- The long middle of a drive shaft inside a robot's forearm. It joins a driven rear end to a front end that carries a bevel gear.
- Length: 830 mm, from shoulder to shoulder of the two turned steel ends. Both are 20 across at the shoulder, and have 15 mm spigots that will be turned to suit the tube's bore.
- The ends are joined to it for good, and their bearing seats are finished afterwards.
- It runs inside another shaft, whose narrowest bore is 25.
- Torque up to 34 N m, reversing; about 1,700 rpm.
- A gear train of 42:1 follows, and windup shows at the tool divided by that.
- Dry surroundings: a seal near each end keeps the grease out.
- 1,500 a year.

Turning a shaft this long from solid would waste time and whip in the lathe, so the long middle is precision steel tube, sawn to 830 and welded to its ends. S355 suits the weld.

I take 20 outside, flush with the shoulders, which leaves 2.5 mm all round in the 25 bore. The wall is 3 mm, for a bore of 14. In torsion that gives 34,000 / 1,194 = 28 MPa, so strength isn't the question.

Windup is. At 34 N m the tube twists by 1.7°, and after the 42:1 train 0.04° is left at the tool. A solid bar would be a third stiffer but nearly twice as heavy, and it would whirl at a lower speed. The tube needs no features of its own: the ends bring the seats, and they are ground on the welded shaft.

The part in build123d (millimetres):

```python
"""Twist tube, along z, which counts from the robot's elbow: the rear end's shoulder is at 278, the front end's at 1108."""

import math
from typing import NamedTuple
from build123d import *

CUT = Mode.SUBTRACT
AXES = {"X": Vector(1, 0, 0), "Y": Vector(0, 1, 0), "Z": Vector(0, 0, 1)}
TAPER = 0.1  # 1:10 on the diameter, of tapered holes


class Round(NamedTuple):
    """A turned section. Each side is (z, step, step, ...), where a step is (diameter, up to z), or (diameter, diameter, up to z) for a cone."""
    outside: tuple
    inside: tuple = ()
    edge: float = 0.5

    @property
    def ends(self):
        return self.outside[0], self.outside[-1][-1]

    def side(self, inner):
        """The corners (radius, z) of one side, with the outer ones chamfered."""
        z, *steps = (self.inside or (self.ends[0], (0, self.ends[1]))) if inner else self.outside
        far, corners, chamfered = 1000 if inner else -1000, [], []
        for step in steps:
            corners += [p for p in ((step[0] / 2, z), (step[-2] / 2, step[-1])) if p not in corners[-1:]]
            z = step[-1]
        for a, b, c in zip([(far, corners[0][1]), *corners], corners, [*corners[1:], (far, z)]):
            back, on = Vector(a) - Vector(b), Vector(c) - Vector(b)
            if b[0] and back.normalized().cross(on.normalized()).Z * (1 if inner else -1) > 0.95:
                size = min(self.edge, 0.4 * back.length, 0.4 * on.length)
                chamfered += [(b[0] + size * way.X, b[1] + size * way.Y) for way in (back.normalized(), on.normalized())]
            else:
                chamfered.append(b)
        return chamfered


TWIST_TUBE = Round((278, (20, 1108)), (278, (14, 1108)), 0)


def outline(corners):
    """A sketch through corners (u, v), or (u, v, radius) where they are rounded."""
    points = [corner[:2] for corner in corners]
    clockwise = sum(a[0] * b[1] - a[1] * b[0] for a, b in zip(points, points[1:] + points[:1])) < 0
    with BuildSketch() as sketch:
        Polygon(*(points[::-1] if clockwise else points), align=None)
        for u, v, radius in (corner for corner in corners if len(corner) == 3):
            fillet(sketch.vertices().sort_by_distance((u, v, 0))[0], radius)
    return sketch.sketch


def slot(spot, length, width, angle=0):
    with BuildSketch() as sketch:
        with Locations(spot):
            SlotOverall(length, width, rotation=angle)
    return sketch.sketch


def across(axis, level):
    return {"X": Plane.YZ.offset(level), "Y": Plane.XZ.offset(-level), "Z": Plane.XY.offset(level)}[axis]


def pad(sketch, axis, start, end, mode=Mode.ADD, draft=0, crown=0, rounded=0, at=Location()):
    """Extrudes a sketch along an axis. crown rounds the far edge, rounded both edges."""
    way = AXES[axis] * math.copysign(1, end - start)
    solids = []
    for flat in (across(axis, start) * sketch).faces():
        flat = flat if flat.normal_at().dot(way) > 0 else -flat
        solid = extrude(flat, abs(end - start), taper=draft, mode=Mode.PRIVATE).solid()
        if crown or rounded:
            levels = solid.edges().group_by(Axis((0, 0, 0), way))
            solid = solid.fillet(crown or rounded, levels[-1] + (levels[0] if rounded else []))
        solids.append(at * solid)
    add(solids, mode=mode)


def spin(corners, at=Location(), mode=Mode.ADD):
    """Revolves a section of corners (radius, z) about the z of a place."""
    add(at * revolved(corners), mode=mode)


def turn(section, at=Location(), mode=Mode.ADD):
    corners = section.side(False) + section.side(True)[::-1]
    spin([b for a, b in zip(corners[-1:] + corners, corners) if a != b], at, mode)


def revolved(corners):
    return revolve(Plane.XZ * outline(corners), Axis.Z, mode=Mode.PRIVATE).solid()


def drill(*sets, within=Location()):
    tools = []
    for holes in sets:
        radius, depth = holes.d / 2, holes.depth
        corners = [(0, 0), (radius, 0), (radius, -depth), (0, -depth)]
        if holes.kind == "blind":
            corners[-1] = (0, -depth - 0.6 * radius)
        if holes.kind == "taper":
            corners[2] = (radius - TAPER * depth / 2, -depth)
        if holes.kind == "reamed":
            corners[1:2] = [(radius + 0.4, 0), (radius, -0.4)]
        if holes.kind == "tapped":
            core, deep = holes.drilled
            corners[-1:] = [(core / 2, -depth), (core / 2, -deep), (0, -deep - 0.3 * core * (core <= 25))]
        hole = revolved(corners)
        tools += [place * hole for place in holes.within(within).places]
    if tools:
        add(tools, mode=CUT)


def keyseat(key):
    for side in key.sides:
        pad(slot((0, key.z), key.length, key.width, 90), "X", key.shaft / 2 - key.sunk, key.shaft / 2 + 1, CUT, at=side)


def turned(section, *holes, within=Location(), keys=()):
    """A turned piece with its holes and keyseats."""
    with BuildPart() as piece:
        turn(section)
        drill(*holes, within=within)
        for key in keys:
            keyseat(key)
    return piece.part


result = turned(TWIST_TUBE)
```
